When a small ROV is hauled out by its tether, the pull bends one side plate outward at the stern; this part ties the two side plates, 354 mm apart, to each other and to the floor plate. From the vehicle's centre (x forward), its M5 bolts to the side brackets lie at x = -193 and -219, y = ±165, and its M5 bolts to the floor plate at x = -135, y = ±58, where it rests on the floor plate's top, whose after edge is at x = -145. Up to 180 N pulls on one end, sideways, through the side bracket's bolt in the side plate, 12 mm above this part's top, in fresh water; two are made a year.

The load runs parallel to the part and only 16 mm above its middle, so a flat plate is enough, though it must bear some bending out of its plane. HDPE 8 mm thick is routed in one piece and adds no weight in water.

A cross strip 44 mm wide joins the side brackets. Across its two bolt holes 33 x 8 mm remains, which sees 0.7 MPa of plain tension at 180 N. The 16 mm add up to 2.9 N m, or 8.2 MPa, if the side plate takes none of it: 8.9 MPa in all, about a third of HDPE's yield. Two legs, 36 mm wide, run forward and lap 20 mm on the floor plate, enough for one M5 bolt with a large washer.

Should the legs carry the whole pull, each takes 90 N at 49 mm from its root: 4.4 N m on a section of 8 x 36 mm, or 2.6 MPa. As the pull runs 20 mm above the floor plate's top, it also lifts one leg and presses the other down, with 31 N each: 1.5 N m across the 8 mm, or 4.0 MPa more, and under 7 MPa in all. HDPE yields near 25 MPa. The space between the legs stays open, and all corners have a 6 mm radius, so the inner ones do not start a tear.

The part in CadQuery (millimetres):

```python
"""Stern plate."""

import cadquery as cq

HALF = 177  # from the centre line to the inner face of a side plate
PLATE_T = 8  # HDPE sheet
M5_CLEAR = 5.5
DECK_R = 6
BOTTOM_AFT = -145
STERN_PLATE_X = -206
STERN_PLATE_L = 44
LEG_Y, LEG_W, LEG_LAP = 58, 36, 20  # its two legs lap on the bottom plate
ANGLE_HOLE = 12
ANGLE_PITCH = 26
STERN_ANGLE_X = (STERN_PLATE_X,)
LEG_HOLES = [(BOTTOM_AFT + LEG_LAP / 2, b * LEG_Y) for b in (1, -1)]


def angle_holes(stations):
    return [(x + a * ANGLE_PITCH / 2, b * (HALF - ANGLE_HOLE)) for b in (1, -1) for x in stations for a in (1, -1)]


leg_l = BOTTOM_AFT + LEG_LAP - STERN_PLATE_X

legs = (
    cq.Workplane("XY")
    .pushPoints([(STERN_PLATE_X + leg_l / 2, b * LEG_Y) for b in (1, -1)])
    .rect(leg_l, LEG_W)
    .extrude(PLATE_T)
)

plate = (
    cq.Workplane("XY")
    .center(STERN_PLATE_X, 0)
    .rect(STERN_PLATE_L, 2 * HALF)
    .extrude(PLATE_T)
    .union(legs)
    .edges("|Z")
    .fillet(DECK_R)
    .faces(">Z")
    .workplane(origin=(0, 0, PLATE_T))
    .pushPoints(angle_holes(STERN_ANGLE_X) + LEG_HOLES)
    .hole(M5_CLEAR)
)

result = plate
```
